- This fixed axle carries the rear of a turning drum and, inside it, the motor. The motor's eight wires must leave through it. 240 a year.
- Datum: inner face of the drum's bearing; z outwards.
- Motor tube: 44.45 mm outside, 42.4 mm bore, ending at z = −8.5, with four 3.2 mm holes at z = −12.5.
- Bearing 20 × 32 × 7 from z = 0. The drum's cap and its circlip turn round the axle from z = −3, and leave a bore of 28.9 mm.
- Seal sleeve: 20.02 mm bore, z = 7 to 32.5; no water may creep under it.
- Support: an open fork, z = 32.5 to 44.5, slot 17.1 mm. A 2 mm washer starts at z = 43.5, then an M20 × 1 nut, 5 mm thick, tightened to 5 kN.
- An M12 × 1 socket with a sealing flange, 18.6 mm across, closes the outer end.
- 6 N m of torque; 80 N radial. Wet outside.

The axle stands still, so the wires can run through an 11 mm bore. It is turned from 6061. Bearing seat, O-ring groove, threads and end face are cut in one chucking, so they run true.

A 42.34 mm spigot fits the motor tube and has four radial M3 threads. Behind it the axle drops to a 23 mm shoulder for the bearing's inner ring. A groove under the sleeve takes a 1.5 mm O-ring.

Two flats, 17 mm apart, hold the axle in the fork against the motor's torque. They begin 1 mm inside the sleeve, so the nut clamps bearing, sleeve and fork in one stack, and no step of the axle bears on the fork.

The weakest section, at the O-ring groove, has 151 mm²: 5 kN gives 33 MPa.

The end is tapped M12 × 1, and its flat face seats the socket's seal. The axle is anodised.

The model, in CadQuery:

```python
"""Axle. z points outwards from the middle of the drum; the brief's datum, the bearing's inner face, lies at z = 196.5."""

import cadquery as cq

SLIDE = 0.01
BEARINGS = {"6804": (20, 32, 7), "6001": (12, 28, 8), "6803": (17, 26, 5), "684": (4, 9, 4)}  # bore, outside, width
HEX = 17
MOTOR_Z = -99
TUBE_D = 44.45
TUBE_SEAT = 42.4
TUBE_ENDS = (MOTOR_Z - 7, 188)
TUBE_SCREW_Z = (TUBE_ENDS[0] + 4, TUBE_ENDS[1] - 4)
REAR_BEARING_Z = 196.5
AXLE_START = 180
AXLE_END = 248
EYE_IN = 229
EYE_OUT = 241

TUBE_SPIGOT = TUBE_SEAT - 0.06
AXLE_D = BEARINGS["6804"][0] - SLIDE
AXLE_GROOVE_D, AXLE_GROOVE = 17.7, (222, 224)  # for an O-ring 17 x 1.5 under the sleeve
AXLE_FLATS = (EYE_IN - 1, EYE_OUT + 0.5)  # they begin inside the sleeve, so that only the sleeve bears on the fork
# (diameter, z) along the outside, then back along the bore
AXLE = [
    (TUBE_SPIGOT - 0.8, AXLE_START), (TUBE_SPIGOT, AXLE_START + 0.4), (TUBE_SPIGOT, TUBE_ENDS[1]),
    (TUBE_D, TUBE_ENDS[1]), (TUBE_D, TUBE_ENDS[1] + 2),
    (23, TUBE_ENDS[1] + 4), (23, REAR_BEARING_Z), (AXLE_D, REAR_BEARING_Z),  # seat of the 6804 bearing and the sleeve
    (AXLE_D, AXLE_GROOVE[0]), *[(AXLE_GROOVE_D, z) for z in AXLE_GROOVE], (AXLE_D, AXLE_GROOVE[1]),
    (AXLE_D, AXLE_END - 0.6), (AXLE_D - 1.2, AXLE_END),  # M20 x 1, which runs out under the washer; the socket seals on the end face
    (11, AXLE_END), (11, TUBE_ENDS[1]), (13, TUBE_ENDS[1] - 1), (32, TUBE_ENDS[1] - 1), (32, AXLE_START),
]
AXLE_HOLES = 3  # M3, four round the spigot
AXLE_SOCKET = (12, 9)  # M12 x 1: diameter, depth


def beside_flats(across):
    """What is milled away to leave two flats."""
    return (
        cq.Workplane("XY", origin=(0, 0, AXLE_FLATS[0]))
        .pushPoints([(0, across), (0, -across)])
        .rect(2 * across, across)
        .extrude(AXLE_FLATS[1] - AXLE_FLATS[0])
    )


axle = (
    cq.Workplane("XZ")
    .polyline([(d / 2, z) for d, z in AXLE])
    .close()
    .revolve(360, (0, 0, 0), (0, 1, 0))
    .cut(beside_flats(HEX))
)

# each drill crosses the open spigot and makes two opposite holes
for plane in ("YZ", "XZ"):
    drill = (
        cq.Workplane(plane, origin=(0, 0, TUBE_SCREW_Z[1]))
        .circle(AXLE_HOLES / 2)
        .extrude(TUBE_SPIGOT / 2, both=True)
    )
    axle = axle.cut(drill)

socket = cq.Workplane("XY", origin=(0, 0, AXLE_END)).circle(AXLE_SOCKET[0] / 2).extrude(-AXLE_SOCKET[1])
axle = axle.cut(socket)

result = axle
```
